Design the compound gear that takes the first reduction in a robot vacuum's wheel drive and passes it on. Heights are from the motor's mounting face.

- **Input:** brass pinion, 12 teeth, module 0.6, 20°, shift +0.35, axis 18 mm to one side, from 2.2 to 8 mm high. Ratio 4:1.
- **Output:** nylon wheel, 52 teeth, module 0.6, shift −0.45, axis 19.5 mm to the other side, from 6.2 to 10 mm. Ratio 4:1 again.
- **Support:** a fixed 2 mm steel pin. A boss 4.6 mm across rises round it to 3.6 mm, and another comes down to 10.5. The case floor is at 1.8.

The motor gives 5 mN m at 6,000 rpm and about 16 mN m at stall. The case is closed and greased once for life. Quantity: 100,000 a year.

The two ratios fix 48 teeth for the wheel and 13 for the pinion. I mould both in one piece of acetal, which runs on the steel pin without a bush and pairs well with brass and nylon.

The wheel's teeth are 3 mm wide, from 2.5 to 5.5 mm, and stay 0.7 under the nylon wheel that overlaps them. The pinion runs up to 10.3 and so covers the nylon wheel's full 3.8 mm. At stall its teeth carry 16 × 4/3.9 = 16 N, about 28 MPa, which acetal bears for a moment.

The lower boss stands higher than the wheel's underside. A recess 23.4 across and 1.3 deep therefore lets the gear sit down over it, and leaves a 1.7 mm web and a rim of similar thickness. The gear bears on 6.5 mm of pin, in a 2.1 bore, with 0.4 of end play. Shifts of +0.35 on the pinion and −0.45 on the wheel avoid undercut and leave room for swelling.

CAD program (CadQuery, mm):

```python
"""First gear."""

import math
import cadquery as cq

ARM_STAGES = [(0.6, 12, 48), (0.6, 13, 52), (0.8, 12, 46)]
SHIFT, WHEEL_SHIFT = 0.35, -0.45  # profile shifts of pinions and wheels; the difference leaves room for swelling and for moulded centres
PIN_D = 2


def polar(r, angle):
    return r * math.cos(math.radians(angle)), r * math.sin(math.radians(angle))


def spur(module, teeth, shift, z0, z1, turn=0):
    """Involute teeth of 20 degrees from z0 to z1, one of them at the angle turn; each is 0.07 modules thin."""
    pitch_r = module * teeth / 2
    base, tip, root = pitch_r * math.cos(math.radians(20)), pitch_r + module * (1 + shift), pitch_r - module * (1.25 - shift)
    middle = base + 0.4 * (tip - base)

    def involute(r):
        return math.tan(math.acos(base / r)) - math.acos(base / r)

    def half(r):
        return math.degrees(
            (math.pi / 2 + 2 * shift * math.tan(math.radians(20)) - 0.07) / teeth + involute(pitch_r) - involute(max(r, base))
        )

    def flank(r, k, side):
        return polar(r, turn + 360 * k / teeth + side * half(r))

    profile = cq.Workplane("XY", origin=(0, 0, z0)).moveTo(*flank(root, 0, -1))
    for k in range(teeth):
        if k:
            profile = profile.lineTo(*flank(root, k, -1))
        profile = (
            profile.lineTo(*flank(base, k, -1))
            .threePointArc(flank(middle, k, -1), flank(tip, k, -1))
            .lineTo(*flank(tip, k, 1))
            .threePointArc(flank(middle, k, 1), flank(base, k, 1))
            .lineTo(*flank(root, k, 1))
        )
    return profile.close().extrude(z1 - z0)


module, _, teeth = ARM_STAGES[0]
wheel = spur(module, teeth, WHEEL_SHIFT, 2.5, 5.5, 180 + 180 / teeth)

module, teeth, _ = ARM_STAGES[1]
pinion = spur(module, teeth, SHIFT, 5.5, 10.3)

base_plane = cq.Workplane("XY", origin=(0, 0, 2.5))
recess = base_plane.circle(23.4 / 2).extrude(3.8 - 2.5, taper=10)  # over the seat of its pin
pin_hole = base_plane.circle((PIN_D + 0.1) / 2).extrude(10.3 - 2.5)

result = wheel.union(pinion).cut(recess).cut(pin_hole)
```
